Each laser scanner of a delivery robot stands on a plate that sets its scan plane level. Plate and scanner are lifted out together for service.

1. Datum: the scanner's vertical axis, with x and y along the robot's sides.
2. Below is a fixed bracket with three M4 threads, at (24.5, 24.5), (-24.5, 24.5) and (24.5, -24.5) mm. Rubber sleeves of 14 mm diameter stand round them and push the plate up. Cables leave over the fourth corner.
3. The scanner weighs 0.25 kg. Its base is 60 mm square and turned by 45°, so its flats face the screws. It has M3 threads underneath at (14.1, -14.1) and (-14.1, 14.1).
4. The levelling screws are turned from above with the scanner in place.
5. Everything must pass a round opening of 84 mm directly above.
6. 300 a year, indoors.

The round opening decides the outline. A plate that reaches 7 mm past the screws, enough to cover the sleeves, is 63 mm square. With sharp corners it would measure 89 mm across and stick in the 84 mm opening. Rounding the corners to 7 mm about the screws brings it down to 83.3 mm, and it passes.

Three screws define a plane without fighting each other, so the fourth corner has no hole. Each screw's centre is 34.6 mm from the axis and the scanner's flat is at 30 mm, so an M4 button head of 7.6 mm clears the housing by 0.8 mm and can be turned from above.

I cut the plate by laser from 4 mm 5052 and tumble it, which takes off the burrs where hands will lift it. It stays flat, with no fold or thread. The three levelling holes are 4.5 mm, which lets the plate tilt on its screws. Two holes of 3.4 mm hold the scanner from below, so it stays on its plate when both come out.

The model, in build123d:

```python
"""Levelling plate. Three screws from above draw it down on rubber sleeves and so set the scan plane."""

import math
from build123d import *

SIDES = (-1, 1)
PASS = {3: 3.4, 4: 4.5, 5: 5.5, 6: 6.6, 8: 9}  # clearance holes
SCANNER_SCREWS = 40
LEVEL_SIDE = 63
LEVEL_PITCH = 49
LEVEL_T = 4
UP = (0, 0, 1)
DOWN = (0, 0, -1)
STANDING = (Align.CENTER, Align.CENTER, Align.MIN)
CUT = Mode.SUBTRACT


def at(point, way=UP, across=None):
    """A place whose z points along way."""
    return Location(Plane(point, x_dir=across, z_dir=way))


def grid(x, y, z=0):
    return [(i * x / 2, j * y / 2, z) for i in SIDES for j in SIDES]


def ring(diameter, count, z=0, start=0):
    turns = [math.radians(start + 360 * k / count) for k in range(count)]
    return [(diameter / 2 * math.cos(a), diameter / 2 * math.sin(a), z) for a in turns]


def pegs(points, d, length, way=UP, mode=Mode.ADD):
    with Locations(*[at(p, way) for p in points]):
        Cylinder(d / 2, length, align=STANDING, mode=mode)


def holes(points, d, depth, way=DOWN):
    pegs(points, d, depth, way, CUT)


def rounded(w, h, r, plane=Plane.XY, middle=(0, 0)):
    with BuildSketch(plane) as sketch:
        with Locations(middle):
            SlotOverall(w, h) if r == h / 2 else RectangleRounded(w, h, r)
    return sketch.sketch


LEVEL_POINTS = grid(LEVEL_PITCH, LEVEL_PITCH)[1:]  # the leads leave over the fourth corner
SCANNER_POINTS = ring(SCANNER_SCREWS, 2, start=-45)

with BuildPart() as plate:
    extrude(rounded(LEVEL_SIDE, LEVEL_SIDE, 7), -LEVEL_T)
    holes(LEVEL_POINTS, PASS[4], LEVEL_T)
    holes(SCANNER_POINTS, PASS[3], LEVEL_T)

result = plate.part
```
